A tabletop robot arm stands on a flat control box. This part closes the box's two sides and its back.

Datum: table top z = 0, the arm's turning axis x = y = 0, front toward −y; mm.

- Cover above: 1.5 sheet of 5052 aluminium, underside at z 39.5. Its edges lie at x ±65, and its back is a half circle of radius 65 about (0, −3).
- From y −134.5 the cover slopes down at 28° to a front lip with its inner face at y −173.5. The lip ends at z 6, its two lower corners rounded to radius 6.
- Floor plate: z 8 to 9.5, its edge 2 inside the cover's. It must drop out downward.
- Plugs pass between y −130 and −58: on the right at z 20 to 32.5, on the left at z 21 to 32.
- Handling loads only. No visible joint with the cover.
- Indoors; 500 a year.

Flanges folded from the cover could close the straight sides but not follow the half-round back, so the wall is a piece of its own. I use the cover's own 1.5 mm 5052: the two weld along the outer edge, dress flush and take one powder coat.

The blank is a single laser-cut strip, 31.5 mm high. Its middle is rolled to an outer radius of 65, which leaves no seam at the back. The front ends are cut to the 28° slope and stop behind the lip. Their lower corners are square, to suit lip corners of radius 2, whose rounding ends at z 8, where the wall begins. The lip's present radius of 6 doesn't quite hide the ends: between z 8 and 12 up to 1.5 mm of each shows as a step. Rounding the wall's ends to match would only open a slit beside the lip. So I ask the cover's designer to take the lip corners from radius 6 to 2 before the cover is cut; until that is done, the joint stays visible there.

The lower edge ends at z 8, level with the floor's underside. The inner face stands 0.5 mm off the floor's edge, so the floor drops out freely.

Each side has a 75 mm long window with 2 mm corners. The right one is 15 high for the larger plug bodies, the left one 13.

CAD program (CadQuery, mm):

```python
"""Wall. Welded under the edge of the cover (the deck) and dressed flush."""

import math
import cadquery as cq

T = 1.5
BEND_R = 1.5
CONSOLE_W, CONSOLE_L, DECK_Z = 130, 237, 41
CONSOLE_R = CONSOLE_W / 2
ROUND_Y = -3  # centre of the round back
FRONT_Y = ROUND_Y + CONSOLE_R - CONSOLE_L
NOSE_Y = -134.5
NOSE_ANGLE = 28
LIP_Z = 6
NOSE_DROP = (NOSE_Y - FRONT_Y) * math.tan(math.radians(NOSE_ANGLE))
FOOT_H = 8
PORT_Y, PORT_Z, PORT_L, PORT_H, PORT_R = -94, 26.5, 75, 13, 2
PLUG_PORT_Z, PLUG_PORT_H = 26.2, 15  # the right window passes the bodies of USB and power plugs


def under_nose(depth, radius):
    """Side view (y, z) of all that lies depth under the top of deck, nose and lip."""
    first = depth * math.tan(math.radians(NOSE_ANGLE / 2))
    second = depth * math.tan(math.radians((90 - NOSE_ANGLE) / 2))
    return (
        cq.Workplane("YZ")
        .polyline([
            (CONSOLE_R, LIP_Z),
            (CONSOLE_R, DECK_Z - depth),
            (NOSE_Y + first, DECK_Z - depth),
            (FRONT_Y + depth, DECK_Z - NOSE_DROP - second),
            (FRONT_Y + depth, LIP_Z),
        ])
        .close()
        .extrude(T)
        .edges("|X and (not >Y) and (not <Z)")
        .fillet(radius)
    )


def wall_side(right):
    """The straight part of the wall, seen from the side, with the window for the plugs."""
    height, middle = (PLUG_PORT_H, PLUG_PORT_Z) if right else (PORT_H, PORT_Z)
    straight = (
        cq.Workplane("XY", origin=(0, ROUND_Y - CONSOLE_L, FOOT_H))
        .box(T, CONSOLE_L, DECK_Z, centered=False)
    )
    window = (
        cq.Workplane("YZ", origin=(0, PORT_Y, middle))
        .rect(PORT_L, height)
        .extrude(T)
        .edges("|X")
        .fillet(PORT_R)
    )
    return under_nose(T, BEND_R).intersect(straight).cut(window)


WALL_H = DECK_Z - T - FOOT_H

wall = (
    cq.Workplane("XY", origin=(0, ROUND_Y, FOOT_H))
    .moveTo(CONSOLE_R, 0)
    .threePointArc((0, CONSOLE_R), (-CONSOLE_R, 0))
    .lineTo(-CONSOLE_R + T, 0)
    .threePointArc((0, CONSOLE_R - T), (CONSOLE_R - T, 0))
    .close()
    .extrude(WALL_H)
)
for x in (-CONSOLE_R, CONSOLE_R - T):
    wall = wall.union(wall_side(x > 0).translate((x, 0, 0)))

result = wall
```
